400 seals a year, two for each robot: one under each of the forearm's nylon side covers.

Both sides have the same flat rim. From the wrist's tilt axis, x toward the elbow and z up, its edge is made of straight lines tangent to arcs (x, z, radius; minus is hollow): (0, 0, 42.5), (72, ∓437, −400), (146, ∓10, 30), (165, ∓26, 8). The covers have walls of 2.2 mm and stand 1 mm off the rim on 5.5 mm feet at (65, ±32.5) and (167, ±29). A fifth screw pillar, 6.4 mm across, passes inside the rim at (−34.25, 0) and must stay free.

The covers bend easily, so the seal has to be soft. It meets weld dust and warmth from a motor, and is opened now and then for service.

The pillar limits the band at the wrist end. It reaches 34.25 + 3.2 = 37.45 mm from the axis. A band from 0.3 to 4 mm inside the edge starts at 38.5 mm and passes it by 1 mm, so no hole is needed there.

The other four screws get 5.5 mm holes in pads of 4.6 mm radius, trimmed at the outer edge. The covers' feet fit these holes and hold the seal in place.

For softness I take closed-cell silicone sponge, 1.5 mm thick, which the 1 mm gap squeezes by a third. Silicone stands the motor's warmth, and closed cells don't let fine dust through.

The outline is the same above and below the centre line, so one laser-cut shape fits both sides.

The model, in CadQuery:

```python
"""Forearm gasket, drawn flat. The wrist's tilt axis is the origin and x leads toward the elbow; y here is the robot's z, and the thickness runs along z."""

import math
import cadquery as cq

SPONGE_SHEET = 1.5
COVER_FOOT = 5.5
FOREARM_R = 42.5
FOREARM = [(0, 0, FOREARM_R), (72, -437, -400), (146, -10, 30), (165, -26, 8), (165, 26, 8), (146, 10, 30), (72, 437, -400)]
FOREARM_SCREWS = [(-34.25, 0), (65, 32.5), (65, -32.5), (167, 29), (167, -29)]  # the first is the pillar inside the band, which needs no hole


def bends(corners, inset=0):
    """For each corner circle: where the outline meets it, the middle of its arc, and where it leaves."""
    rings, normals, found = [(u, v, r - inset) for u, v, r in corners], [], []
    for (ua, va, ra), (ub, vb, rb) in zip(rings, rings[1:] + rings[:1]):
        length = math.hypot(ub - ua, vb - va)
        normals.append(math.atan2(vb - va, ub - ua) - math.acos((ra - rb) / length))
    for (u, v, r), before, after in zip(rings, normals[-1:] + normals, normals):
        turn = after - before
        turn = turn % math.tau if r > 0 else -(-turn % math.tau)
        angles = (before, before + turn / 2, after)
        found.append([(u + r * math.cos(a), v + r * math.sin(a)) for a in angles])
    return found


def outline(corners, inset=0):
    arcs = bends(corners, inset)
    path = cq.Workplane("XY").moveTo(*arcs[-1][2])
    for start, middle, end in arcs:
        path = path.lineTo(*start).threePointArc(middle, end)
    return path.close()


screws = FOREARM_SCREWS[1:]
hole = COVER_FOOT
thick = SPONGE_SHEET

pads = cq.Workplane("XY").pushPoints(screws).circle(4.6).extrude(thick)
holes = cq.Workplane("XY").pushPoints(screws).circle(hole / 2).extrude(thick)
window = outline(FOREARM, 4).extrude(thick).cut(pads)

result = outline(FOREARM, 0.3).extrude(thick).cut(window).cut(holes)
```
